When a tracked mower drives downhill, its motors feed a braking resistor. The resistor hangs in the open air under an electrics box and needs a carrier. Measure back from the frame's rear face, sideways from the mid-plane (right positive), and down from the box's floor.

- Frame: four M6 bolts, 33 mm down, at 255 and 290 mm to each side. Between them a 4 mm shelf runs under the box's floor, 22 mm back and 205 mm to each side.
- Resistor: 60 × 500 × 30 mm deep, 1.75 kg, up to 800 W. Its M5 holes are 36 × 485 mm apart, centred 43 mm back and 55 mm to the right.
- Its three leads leave the left end and rise into the floor at 228 mm to the left.
- Heat must be kept from the floor, and clippings mustn't settle on the resistor.
- Jolts of five times its weight; spray and mud.
- 400 a year.

Dry clippings on a hot resistor are the danger, so the carrier is a channel turned upside down, with the resistor hanging from its roof. The lips are 35 mm deep and end 3 mm below the resistor.

Aluminium spreads the heat along the channel, whose lips add some 0.036 m² of outer surface. Black anodising sheds heat well and bears it. The roof stays 12 mm below the box's floor, and 8 mm below the frame's shelf. It gets nearly as hot as the resistor, whose thermal switch opens at 150 °C, and clippings would drift into an open gap there and settle. So a mat of soft closed-cell silicone foam, good for 200 °C, is stuck on the roof with silicone adhesive and fills the gap. Its lower layer is 8 mm thick, with four 10 mm holes for the resistor's nuts and screw ends; the upper one is 3 mm thick, notched for the shelf, and has four 12 mm holes for screw heads that stand 3.1 mm out of the floor: 43 mm back at 183 and 87 mm to the left, and 70 mm back at 56 mm to the left and 28 mm to the right. Both end 2 mm short of the roof's right end, clear of a drain hole in the floor. The last millimetre under the floor stays free, so that the mat doesn't press the carrier down, and dust that gets in there lies on foam, not on hot metal.

With the roof at 150 °C and the floor at 60 °C, the mat passes about 30 W upward; across an open gap, radiation alone would pass 37 W. It costs the roof's 0.043 m² of cooling surface. But even with no heat shed, 800 W takes nearly five minutes to bring resistor and carrier, 2.15 kg together, from 30 to 150 °C (2.15 × 900 × 120 / 800 = 290 s), and then the switch has the mower slowed. Ten slots of 36 × 8 mm in the rear lip let warm air out from under the roof.

The channel is 84 mm wide and 510 mm long. It stops 200 mm to the left, so that the leads can turn up beyond it. Only the front lip runs on, to 305 mm, and reaches the two left bolts.

It is one piece of 2 mm 5052 sheet, laser-cut and folded twice, with holes for pressed-in nuts.

The model, in build123d:

```python
"""Resistor carrier. An upturned channel bolted to the frame's rear face: it spreads the resistor's heat, and keeps clippings from settling on it.
In the machine's coordinates: x points back, y to the right and z up. The frame's rear face is at x = 360, the mid-plane at y = 0 and the underside of the box's floor at z = 203"""

from build123d import *

SIDES = (-1, 1)  # left, right
ENDS = (-1, 1)  # front, rear
SHEET = 2
TAIL_X = 360
BOX_LOW = 203
RESISTOR, RESISTOR_AT, RESISTOR_TAB = (60, 500, 30), (403, 55), 15
RESISTOR_HOLES = [(18 * e, (RESISTOR[1] - RESISTOR_TAB) / 2 * s) for s in SIDES for e in ENDS]
CARRIER_W, CARRIER_L, CARRIER_Z, CARRIER_EAR = 84, RESISTOR[1] + 10, (156, BOX_LOW - 12), 305  # a silicone foam mat fills the gap above the roof
CARRIER_BOLTS = [(y * s, 170) for s in SIDES for y in (255, 290)]
VENTS, VENT, VENT_PITCH, VENT_Z = 10, (36, 8), 48, 175  # in the carrier's rear lip
CLINCH = {5: (6.4, 8.7, 2), 6: (8.7, 11, 4)}  # hole, body, height


def side_view(y=0):
    """A sketch plane in x and z; it extrudes to the left."""
    return Plane.XZ.offset(-y)


def folded(points, t, r=None):
    """Section of a folded sheet: one face runs through the points, and the metal lies to their left."""
    r, face = r or t, [Vector(*p) for p in points]
    ways = [(b - a).normalized() for a, b in zip(face, face[1:])]
    lefts = [Vector(-w.Y, w.X) for w in ways]
    back = [p + (a + b) * (t / (1 + a.dot(b))) for p, a, b in zip(face, lefts[:1] + lefts, lefts + lefts[-1:])]
    with BuildSketch() as section:
        Polygon(*[(p.X, p.Y) for p in face + back[::-1]], align=None)
        for k in range(1, len(face) - 1):
            radii = (r + t, r) if ways[k - 1].cross(ways[k]).Z > 0 else (r, r + t)
            for corner, radius in zip((face[k], back[k]), radii):
                fillet(section.vertices().sort_by_distance(corner)[0], radius)
    return section.sketch


def outline(*corners):
    """A polygon; a corner with a third number is rounded by that radius."""
    points = [c[:2] for c in corners]
    clockwise = sum(a[0] * b[1] - a[1] * b[0] for a, b in zip(points, points[1:] + points[:1])) < 0
    with BuildSketch() as shape:
        Polygon(*(points[::-1] if clockwise else points), align=None)
        for corner in corners:
            if len(corner) == 3:
                fillet(shape.vertices().sort_by_distance(Vector(*corner[:2]))[0], corner[2])
    return shape.sketch


RESISTOR_SCREWS = [(RESISTOR_AT[0] + x, RESISTOR_AT[1] + y) for x, y in RESISTOR_HOLES]

(low, top), rear, middle = CARRIER_Z, TAIL_X + CARRIER_W, RESISTOR_AT[1]
with BuildPart() as part:
    extrude(side_view(middle) * folded([(rear, low), (rear, top), (TAIL_X, top), (TAIL_X, low)], SHEET), amount=CARRIER_L / 2, both=True)
    extrude(Plane.YZ.offset(TAIL_X) * outline((-CARRIER_EAR, low, 5), (middle, low), (middle, top - 3 * SHEET), (-CARRIER_EAR, top - 3 * SHEET, 5)), amount=SHEET)
    with BuildSketch(Plane.YZ.offset(TAIL_X)):
        with Locations(CARRIER_BOLTS):
            Circle(CLINCH[6][0] / 2)
    extrude(amount=SHEET, mode=Mode.SUBTRACT)
    with BuildSketch(Plane.YZ.offset(rear)):
        with Locations((middle, VENT_Z)):
            with GridLocations(VENT_PITCH, 0, VENTS, 1):
                SlotOverall(*VENT)
    extrude(amount=-SHEET, mode=Mode.SUBTRACT)
    with BuildSketch(Plane.XY.offset(top)):
        with Locations(RESISTOR_SCREWS):
            Circle(CLINCH[5][0] / 2)
    extrude(amount=-SHEET, mode=Mode.SUBTRACT)

result = part.part
```
